- Two of these stand beside a robot's litter bin, one on each side. One holds the switch that sees the bin home, the other a level sensor. 80 a year, and one shape should serve both sides.
- Datum: robot's middle (x), rear face of a steel frame plate (y = 0, rearward), bin floor (z = 0).
- Support: that frame plate, free from x = 338 to 349 and from z = 0 to 60.
- Sensor: 22 mm deep, on a flange 60 × 24 mm with two M4 screws 48 mm apart along y. Its centre is at y = 54, z = 228, and its flange lies on the plane x = 340, facing the bin.
- The bin's wall is at x = 314. The switch works up to 10 mm away.
- Loads: 50 g, and a knock of 50 N sideways when the bin is handled.
- Salt air and sand.

The sensor faces the bin 4 mm off its wall, well inside the switch's range. It can therefore sit on a flat plate that stands upright along the bin, with no bend. Without a bend, the same piece serves both sides.

The plate is 5 mm S235, laser-cut and welded by a 50 mm edge to the frame plate. From there a leaning arm rises to a head of 64 × 26 mm with two tapped M4 holes. Five millimetres gives these threads seven turns, so no nuts are needed behind.

The arm is 34 mm wide at the top of its weld and narrows upward, as the bending does. A 50 N knock acts 172 mm higher: 8.6 Nm on 142 mm³, or 61 MPa. Paint protects it.

The part in CadQuery (millimetres):

```python
"""Sensor bracket. On the right it carries the switch that sees the bin home, on the left the level sensor, which looks across the top of the heap.
It is drawn lying flat: x runs rearward, with the frame plate's rear face at x = 266; y runs up, with the bin's floor at y = 274; z runs through the thickness."""

import cadquery as cq

SIDES = (-1, 1)
AXLE_TUBE_Y = (60, 262)
KNEE_T = 8
BIN_Z = 274
BIN_SENSOR_AT = (320, 502)
SENSOR_BRACKET_T = 5
UNIT_EAR = 6
SENSOR = (36, 24, 22)


def plate(outline, thickness, holes=()):
    """A flat plate. A point of the outline may carry its own corner radius; holes are (x, y, diameter)."""
    part = cq.Workplane("XY").polyline([p[:2] for p in outline]).close().extrude(thickness)
    for x, y, *radius in outline:
        if radius:
            corner = cq.selectors.NearestToPointSelector((x, y, thickness / 2))
            part = part.edges(corner).fillet(radius[0])
    for x, y, d in holes:
        part = part.cut(cq.Workplane("XY").center(x, y).circle(d / 2).extrude(thickness))
    return part


SENSOR_SCREWS = [(a * (SENSOR[0] / 2 + UNIT_EAR), 0) for a in SIDES]

(y, z), root = BIN_SENSOR_AT, AXLE_TUBE_Y[1] + KNEE_T / 2
outline = [(root, BIN_Z + 6), (root + 28, BIN_Z + 6, 10), (y, z - 13, 10), (y + 32, z - 13, 5), (y + 32, z + 13, 5), (y - 32, z + 13, 5), (y - 32, z - 13), (y - 20, z - 25, 10), (root, BIN_Z + 56)]

result = plate(outline, SENSOR_BRACKET_T, [(y + a, z, 4) for a, _ in SENSOR_SCREWS])
```
